This part holds a wafer robot's lift motor and the fixed end of its ball screw in line, and takes the screw's thrust of up to 1070 N into an upright spine; we need 300 a year. Measured from the screw's axis and the motor's flange face, the motor below has a 50 mm pilot and four M5 screws on a 70 mm circle, the screw support seats upward against a face at 67 mm with a 36 mm pilot and four M4 screws on a 44 mm circle, and a 40 mm long, 32 mm wide coupling starts at 5 mm, with clamp screws 11 mm to the right at 10 and 40 mm, tightened from the front. The spine's face lies 1.5 mm behind the axis and has a channel 66 mm wide and 31.5 mm deep from the axis, with 6 mm radii in its rear corners, and four M5 threads 40 mm to either side of the axis at 12 and 69 mm, while moving parts pass 32 mm in front of the axis and 49 mm to either side, or 36 mm to either side where they are more than 26 mm in front of it.

The thrust should reach the spine without bending the bracket, so the rear half of the body sits inside the channel. Its 94 mm wide ears bolt to the spine's face, only 1.5 mm behind the screw's axis: 1070 N × 1.5 mm is 1.6 N m. The body is 64 × 60 mm, which leaves 1 mm at each side of the channel and 2 mm to the parts passing in front.

I mill it from a 6061-T6 block and bore both pilots in line, because any offset between them would load the coupling. A 57 × 51 mm window runs through from front to back. The support goes in through it and then up into its pilot, and the upper clamp screw is reached the same way. The lower clamp screw is hidden behind the 16 mm foot, so a 6.5 mm hole lets the key in. The window leaves 3.5 mm side walls. Even without the ears they have about 400 mm² of section, under 3 MPa at peak thrust.

The part in CadQuery (millimetres):

```python
"""Motor bracket. Its origin lies on the screw's axis, at the motor's flange."""

import math
import cadquery as cq


def polar(radius, angles):
    return [(radius * math.cos(math.radians(a)), radius * math.sin(math.radians(a))) for a in angles]


def bolt_circle(diameter, count, start=0):
    return polar(diameter / 2, [start + k * 360 / count for k in range(count)])


def left_right(*points):
    return [(side * x, y) for side in (-1, 1) for x, y in points]


def shifted(points, dx, dy):
    return [(x + dx, y + dy) for x, y in points]


CLEARANCE = {2: 2.4, 3: 3.4, 4: 4.5, 5: 5.5, 6: 6.6}  # ISO 273 medium
COUNTERBORE = {3: 6.5, 4: 8, 5: 9.5, 6: 11}
SPINE_Y = 95
SCREW_Y = 93.5
SCREW_Z = 201
SUPPORT_PILOT = 36
SUPPORT_SEAT = 19
SUPPORT_SCREWS = bolt_circle(44, 4, 45)
SERVO_Z = 115
SERVO_W = 60
SERVO_PILOT = 50
SERVO_SCREWS = bolt_circle(70, 4, 45)
COUPLING_Z = SERVO_Z + 5
COUPLING_L = 40
CLAMP_SCREWS = [(11, 5), (11, COUPLING_L - 5)]
BRACKET_W, BRACKET_FOOT, BRACKET_HEAD, BRACKET_WINDOW, EAR_W, EAR_T = 64, 16, 14, 57, 94, 8
BRACKET_BEVEL, BRACKET_SCREWS = 4, left_right((40, 12), (40, 69))

seat, face = SCREW_Z - SUPPORT_SEAT - SERVO_Z, SPINE_Y - SCREW_Y
height = seat + BRACKET_HEAD

ears = (
    cq.Workplane("XY")
    .box(EAR_W, EAR_T, height, centered=(True, True, False))
    .translate((0, face - EAR_T / 2, 0))
)
window = (
    cq.Workplane("XY")
    .box(BRACKET_WINDOW, SERVO_W, seat - BRACKET_FOOT)
    .edges("|Y")
    .fillet(6.5)
    .translate((0, 0, (BRACKET_FOOT + seat) / 2))
)
bracket = (
    cq.Workplane("XY")
    .box(BRACKET_W, SERVO_W, height, centered=(True, True, False))
    .edges("|Z and >Y")
    .chamfer(BRACKET_BEVEL)
    .union(ears)
    .cut(window)
)

bottom = cq.Workplane("XY")
top = cq.Workplane("XY", origin=(0, 0, height))
ear_front = cq.Workplane("XZ", origin=(0, face - EAR_T, 0))
front = cq.Workplane("XZ", origin=(0, -SERVO_W / 2, 0))

# Plain holes, and tapped ones at their major diameter.
bracket = (
    bracket
    .copyWorkplane(bottom).circle(SERVO_PILOT / 2).cutBlind(BRACKET_FOOT + 1)
    .copyWorkplane(top).circle(SUPPORT_PILOT / 2).cutBlind(-BRACKET_HEAD)
    .copyWorkplane(bottom).pushPoints(SERVO_SCREWS).circle(5 / 2).cutBlind(12)
    .copyWorkplane(top).pushPoints(SUPPORT_SCREWS).circle(4 / 2).cutBlind(-BRACKET_HEAD)
    .copyWorkplane(ear_front).pushPoints(BRACKET_SCREWS).circle(CLEARANCE[5] / 2).cutBlind(-EAR_T)
    .copyWorkplane(front)
    .pushPoints(shifted(CLAMP_SCREWS[:1], 0, COUPLING_Z - SERVO_Z))
    .circle(COUNTERBORE[3] / 2)
    .cutBlind(-SERVO_W / 2)  # for the key to the coupling
)

result = bracket
```
